A biped's hip and ankle each need a link between two servos whose axes cross at right angles, 34 mm apart in height. Set the datum midway: the upper axis runs along x at z = +17, the lower along y at z = −17. On each axis, 22.5 mm from the middle, is the face of a 20 mm horn (at +x above, +y below), with a hub 8.4 mm across and screw pilots on a 14 mm circle. At the other end a 6 mm bush offers a journal from 19 to 24.3 mm out. Each servo's corners sweep a 13 mm radius, and a ribbon 1.2 mm thick must pass. The lower joint swings at least 80° one way. Stall torque is 0.9 N·m, and the robot weighs 1.2 kg. 2,000 a year.

Both servos should be held at both ends, which calls for four cheeks. A cross cut from one sheet gives them: two arms fold up, two fold down, with no joint between. 5052 at 1.5 mm, laser-cut and bent, needs no tooling. At the bend the cheek is 20 mm wide, and stall torque puts 900 / (1.5 × 20² / 6) = 9 MPa there. Past the bend the same torque twists the flat arm of the web, which is the weaker place. Two spare holes leave 16.8 mm of its width, and the shear there is up to 900 / (16.8 × 1.5² / 3) = 71 MPa. 5052-H32 yields in shear at about 90 MPa, so the arm bears a stall, but without much to spare.

The web's faces are 16.25 mm from each axis. That leaves about 3 mm beside the servo's sweeping corners, enough for the ribbon.

A closed hole could not pass over a hub between fixed cheeks. So the horn cheek ends in a fork, 8.6 mm wide, which slides on lengthwise; three countersunk screws then hold it. The opposite cheek has a 6.1 mm eye, and the bush enters it from outside afterwards. Beside each eye cheek's bend a tapped hole takes a cable clip at the ankle; at the hip it stays empty. The hole's edge is only 0.8 mm from the bend, which would pull it oval, so it is drilled and tapped after bending.

The part in FreeCAD (millimetres):

```python
"""Cross bracket A."""

import math
import FreeCAD as App
import Part
from FreeCAD import Vector

HORN_CIRCLE = 7  # radius of the horn's holes
SILVER = 1.5
CLEAR = 2.2
SPARE = 1.6
SUNK = 3.2  # countersink for the 3 mm head of a JCIS 10-70 screw
TAPPED = 2  # only the cable clips are screwed into the bare sheet
YOKE_W, YOKE_OUT = 20, 24
YOKE_IN = YOKE_OUT - SILVER
HUB_HOLE = 8.6
FORK_TIP, EYE_R, EYE_HOLE = 3, 7, 6.1
WEB_HOLES = [(i * HORN_CIRCLE / math.sqrt(2), j * HORN_CIRCLE / math.sqrt(2)) for i in (1, -1) for j in (1, -1)]
SPARE_HOLES = [(i * 13, j * 5.5) for i in (1, -1) for j in (1, -1)]
RING_HOLES = [(HORN_CIRCLE, 0), (0, HORN_CIRCLE), (-HORN_CIRCLE, 0), (0, -HORN_CIRCLE)]  # between the WEB_HOLES, on the same circle; in this web all of them are spare
CLIP_UP = 4.8  # clip screw above a web
CROSS_REACH = 17  # from the middle of a cross bracket to each of its axes
X, Y, Z = Vector(1, 0, 0), Vector(0, 1, 0), Vector(0, 0, 1)


def drills(d, places):
    """Cylinders through a sheet that lies on the XY plane."""
    return [Part.makeCylinder(d / 2, SILVER, Vector(u, v, 0)) for u, v in places]


def corners(sheet, u, v):
    """The upright edges of a sheet on the XY plane at (+-u, +-v)."""
    found = []
    for e in sheet.Edges:
        c = e.CenterOfMass
        if Vector(abs(c.x), abs(c.y), c.z).distanceToPoint(Vector(u, v, SILVER / 2)) < 1e-3:
            found.append(e)
    return found


def fold(at, length, t):
    """The bend that starts at x = `at` on a sheet centred on the XY plane, and turns it from +X toward +Z."""
    a, b = length / 2, t / 2
    section = Part.makePolygon([Vector(at, -a, -b), Vector(at, a, -b), Vector(at, a, b), Vector(at, -a, b), Vector(at, -a, -b)])
    return Part.Face(section).revolve(Vector(at, 0, 1.5 * t), -Y, 90)


def countersinks(face, places):
    """For screws whose heads lie flush in the plane z = `face`."""
    return [Part.makeCone(SUNK / 2, CLEAR / 2, (SUNK - CLEAR) / 2, Vector(u, v, face), -Z) for u, v in places]


def fork_cheek(edge, root, reach):
    """The cheek that is screwed to a horn: it ends in a fork round the hub."""
    hub, tip = HUB_HOLE / 2, reach + FORK_TIP
    sides = Part.makePolygon([
        Vector(hub, reach, 0), Vector(hub, tip, 0), Vector(edge, tip, 0), Vector(edge, root, 0),
        Vector(-edge, root, 0), Vector(-edge, tip, 0), Vector(-hub, tip, 0), Vector(-hub, reach, 0),
    ])
    seat = Part.Arc(Vector(-hub, reach, 0), Vector(0, reach - hub, 0), Vector(hub, reach, 0)).toShape()
    cheek = Part.Face(Part.Wire(sides.Edges + [seat])).extrude(Z * SILVER)
    cheek = cheek.makeFillet(2.5, corners(cheek, edge, tip))
    cheek = cheek.makeFillet(1.5, corners(cheek, hub, tip))

    screws = [(HORN_CIRCLE, reach), (-HORN_CIRCLE, reach), (0, reach - HORN_CIRCLE)]
    pips = [(i * HORN_CIRCLE / math.sqrt(2), reach - HORN_CIRCLE / math.sqrt(2)) for i in (1, -1)]
    cheek = cheek.cut(drills(CLEAR, screws) + drills(SPARE, pips))
    return cheek.cut(countersinks(SILVER, screws))


def eye_cheek(edge, root, reach):
    """The cheek that turns on an idler bush, with the tapped hole of a cable clip."""
    angle = math.atan2(root - reach, edge) + math.acos(EYE_R / math.hypot(edge, root - reach))
    u, v = EYE_R * math.cos(angle), reach + EYE_R * math.sin(angle)
    sides = Part.makePolygon([Vector(-u, v, 0), Vector(-edge, root, 0), Vector(edge, root, 0), Vector(u, v, 0)])
    eye = Part.Arc(Vector(u, v, 0), Vector(0, reach + EYE_R, 0), Vector(-u, v, 0)).toShape()
    cheek = Part.Face(Part.Wire(sides.Edges + [eye])).extrude(Z * SILVER)
    return cheek.cut(drills(EYE_HOLE, [(0, reach)]) + drills(TAPPED, [(0, CLIP_UP)]))


def make_cross_bracket_a():
    """Right hip and left ankle. The roll cheeks rise with the horn at +X, the pitch cheeks hang with the horn at +Y."""
    root, half, edge, reach = 2 * SILVER, YOKE_OUT - 2 * SILVER, YOKE_W / 2, CROSS_REACH + SILVER / 2

    web = Part.makeBox(2 * half, YOKE_W, SILVER, Vector(-half, -edge, 0))
    web = web.fuse(Part.makeBox(YOKE_W, 2 * half, SILVER, Vector(-edge, -half, 0))).removeSplitter()
    web = web.makeFillet(3, corners(web, edge, edge))
    spares = SPARE_HOLES + [p[::-1] for p in SPARE_HOLES] + WEB_HOLES + RING_HOLES
    web = web.cut(drills(HUB_HOLE, [(0, 0)]) + drills(SPARE, spares))
    web.translate(Vector(0, 0, -SILVER / 2))

    # cheeks are drawn with x across, y up from the web's outer face and z outward
    upright = App.Rotation(Vector(1, 1, 1), 120)
    fork_place = App.Placement(Vector(YOKE_IN, 0, -SILVER / 2), upright)
    eye_place = App.Placement(Vector(-YOKE_OUT, 0, -SILVER / 2), upright)
    bend = fold(half, YOKE_W, SILVER)
    roll = [
        bend,
        bend.rotated(Vector(0, 0, 0), Z, 180),
        fork_cheek(edge, root, reach).transformed(fork_place.toMatrix()),
        eye_cheek(edge, root, reach).transformed(eye_place.toMatrix()),
    ]
    # half a turn about the diagonal swaps X with Y and up with down
    pitch = [s.rotated(Vector(0, 0, 0), X + Y, 180) for s in roll]
    return web.multiFuse(roll + pitch).removeSplitter()


result = make_cross_bracket_a()
Part.show(result)
```
